Design the stationary crushing face: rock of 250 MPa, lumps up to 650 mm, 1.9 MN at any point. It wears fastest at the bottom, so it must also fit upside down. Twenty a year, plus spares. Our foundries pour iron, carbon steel and low-alloy steel.

All sizes are from the bed, which is flat and 1,060 mm wide. Seats at both ends, 1,700 mm apart at the bed, lean 15 degrees over the plate; the upper one is a wedge. Side liners stand 1,200 mm apart. To keep the mouth open, nothing may stand over 205 mm off the bed.

The opposite plate has 15 upright teeth at 82.5 mm pitch, one on the middle line.

A key 76.2 mm wide stands 32 mm off the bed on the middle line, 81 to 381 mm below the bed's middle. Its upper end overhangs at 45 degrees and must catch the plate if it tips, yet release it after a 20 mm lift. A crane handles the plate.

Of the steels our foundries pour, 42CrMo4 can be hardened against wear. I cast the plate in a full mould, which forms teeth, pockets and lifting slots at once, and machine its back, key slots and end seats.

The 14 teeth have the same 82.5 mm pitch as the opposite plate's 15, so crests face roots and bend the rock. They are 40 mm high with 35 mm crests; roots are rounded 8 mm against cracking. With a 155 mm body, the crests stand 195 mm off the bed.

Both ends slope 15 degrees, so the seats press the plate onto its bed. Key slot and undercut pocket are repeated at each end, so it can be turned.

Eight recesses, 25 mm deep, leave less back to fit to the bed. Over one of them 130 mm of steel spans 260 mm: 1.9 MN x 260 / 4 / (304 x 130² / 6) = 144 MPa, with a lifting slot deducted. Four such slots, in tooth roots, open into recesses where a hammer-head lifting key can turn.

The model, in FreeCAD:

```python
"""Fixed jaw plate."""

from math import radians, sin, tan

import FreeCAD as App
import Part
from FreeCAD import Vector

EDGE = 1
SIDES = FAR, NEAR = 1, -1
CAST_FILLET = 10
PLATE_W, TOOTH_PITCH, TOOTH_H, CREST_W, ROOT_W, ROOT_R = 1190, 82.5, 40, 35, 12.5, 8
DOVETAIL = 15
FIXED_T = 155
FIXED_L = 1700
RECESS, RECESS_PITCH, RECESS_DEPTH = (260, 340, 40), (370, 540), 25
LIFT_SLOT = (100, 36)  # length, width
FIXED_LIFT_X = 600
JAW_KEY_W = 76.2
KEY_SLOT_W, KEY_SLOT_MOUTH, KEY_SLOT_R = JAW_KEY_W + 0.4, 10, 6
HOOK_SLOT_DEPTH = 38
HOOK_LIP = (100, 5)
HOOK_ANGLE = 45
HOOK_ROOM = (100, 120, 45)  # length, width, height
FIXED_PLATE = (FIXED_L, FIXED_T, 14, FIXED_LIFT_X)  # length, body, teeth, lifting slots from the middle
SLOT_R = 4
X, Y, Z = Vector(1, 0, 0), Vector(0, 1, 0), Vector(0, 0, 1)


def outline(corners, plane=App.Placement()):
    """A closed face through corners (u, v) or (u, v, radius)."""
    points = [Vector(c[0], c[1], 0) for c in corners]
    bends = []
    for i, corner in enumerate(corners):
        p = points[i]
        if len(corner) == 2:
            bends.append((p, None, p))
            continue
        radius = corner[2]
        back = (points[i - 1] - p).normalize()
        ahead = (points[(i + 1) % len(points)] - p).normalize()
        half = back.getAngle(ahead) / 2
        setback = radius / tan(half)
        middle = p + (back + ahead).normalize() * (radius / sin(half) - radius)
        bends.append((p + back * setback, middle, p + ahead * setback))
    edges = []
    for i, (start, middle, end) in enumerate(bends):
        if middle is not None:
            edges.append(Part.Arc(start, middle, end).toShape())
        edges.append(Part.LineSegment(end, bends[(i + 1) % len(bends)][0]).toShape())
    face = Part.Face(Part.Wire(edges))
    face.Placement = plane
    return face


def side_view(y=0):
    return App.Placement(Y * y, App.Rotation(X, 90))


def end_view(x=0):
    return App.Placement(X * x, App.Rotation(Vector(1, 1, 1), 120))


HOOK_SLOPE = tan(radians(HOOK_ANGLE))


def tooth_corners(body, count):
    """A jaw plate's section: (across, height over its back)."""
    corners = []
    for k in range(count):
        middle, foot = (k - (count - 1) / 2) * TOOTH_PITCH, (TOOTH_PITCH - ROOT_W) / 2
        corners += [(middle - foot, body, ROOT_R), (middle - CREST_W / 2, body + TOOTH_H), (middle + CREST_W / 2, body + TOOTH_H), (middle + foot, body, ROOT_R)]
    corners = [c for c in corners if abs(c[0]) < PLATE_W / 2]
    edge = corners[0][1]
    return [(PLATE_W / 2, 0), (PLATE_W / 2, edge), *corners[::-1], (-PLATE_W / 2, edge), (-PLATE_W / 2, 0)]


def plate_bevel(length, body, end):
    """What the dovetail takes off one end of a jaw plate, in the side view."""
    slope, top = tan(radians(DOVETAIL)), body + 2 * TOOTH_H
    shoulder, toe = length / 2 - body * slope, length / 2 + body * slope
    return [(end * toe, -body), (end * toe, top), (end * shoulder, top), (end * shoulder, body)]


def hook_room():
    """The undercut pocket in which the hook key catches the fixed jaw plate's back"""
    (lip, land), (length, width, depth) = HOOK_LIP, HOOK_ROOM
    corners = [(lip, -depth), (lip + length, -depth), (lip + length, depth, CAST_FILLET), (lip - (depth - land) * HOOK_SLOPE, depth, KEY_SLOT_R), (lip, land, KEY_SLOT_R)]
    room = outline(corners, side_view(width / 2)).extrude(Y * -width)
    rims = [e for e in room.Edges if abs(e.CenterOfMass.y) > width / 2 - EDGE and e.CenterOfMass.z > EDGE - depth]
    return room.makeFillet(SLOT_R, rims)


def plate_recess():
    length, width, radius = RECESS
    u, v = length / 2, width / 2
    corners = [(-u, -v, radius), (u, -v, radius), (u, v, radius), (-u, v, radius)]
    recess = outline(corners, App.Placement(Z * -RECESS_DEPTH, App.Rotation())).extrude(Z * (2 * RECESS_DEPTH))
    return recess.makeFillet(2 * CAST_FILLET, [e for e in recess.Edges if e.CenterOfMass.z > RECESS_DEPTH - EDGE])


def lift_slot(height):
    length, width = LIFT_SLOT
    r, s = width / 2, (length - width) / 2
    wire = Part.Wire([
        Part.LineSegment(Vector(-s, -r, 0), Vector(s, -r, 0)).toShape(),
        Part.Arc(Vector(s, -r, 0), Vector(s + r, 0, 0), Vector(s, r, 0)).toShape(),
        Part.LineSegment(Vector(s, r, 0), Vector(-s, r, 0)).toShape(),
        Part.Arc(Vector(-s, r, 0), Vector(-s - r, 0, 0), Vector(-s, -r, 0)).toShape(),
    ])
    return Part.Face(wire).extrude(Z * height)


def plate_casting(length, body, teeth, lift_x):
    """A jaw plate on its back, with its teeth along x."""
    plate = outline(tooth_corners(body, teeth), end_view(-length / 2)).extrude(X * length)
    for end in SIDES:
        plate = plate.cut(outline(plate_bevel(length, body, end), side_view(PLATE_W)).extrude(Y * (-2 * PLATE_W)))

    recess = plate_recess()
    for i in range(4):
        for side in SIDES:
            plate = plate.cut(recess.translated(Vector((i - 1.5) * RECESS_PITCH[0], side * RECESS_PITCH[1] / 2, 0)))

    room = hook_room()
    for angle in (0, 180):
        plate = plate.cut(room.rotated(Vector(0, 0, 0), Z, angle))

    slot = lift_slot(body + TOOTH_H)
    lift_y = (teeth - 8) * TOOTH_PITCH / 2  # four teeth in from each side; the lifting key turns in the recess
    for end in SIDES:
        for side in SIDES:
            plate = plate.cut(slot.translated(Vector(end * lift_x, side * lift_y, 0)))
    return plate


def key_slots(length):
    """The key slot's section, and the stretches of x that it runs over; its flared mouth leads the plate onto its key"""
    half, depth, start = KEY_SLOT_W / 2, HOOK_SLOT_DEPTH, HOOK_LIP[0] + HOOK_ROOM[0] / 2
    flank = [(half + 2 * KEY_SLOT_MOUTH, -KEY_SLOT_MOUTH), (half, KEY_SLOT_MOUTH), (half, depth, KEY_SLOT_R)]
    stretches = [(-length / 2, -start), (start, length / 2)]
    return flank + [(-y, *rest) for y, *rest in flank[::-1]], stretches


def jaw_plate(length, body, teeth, lift_x):
    """It can be turned end for end."""
    slot, stretches = key_slots(length)
    plate = plate_casting(length, body, teeth, lift_x)
    for start, end in stretches:
        plate = plate.cut(outline(slot, end_view(start)).extrude(X * (end - start)))
    return plate


result = jaw_plate(*FIXED_PLATE)
Part.show(result)
```
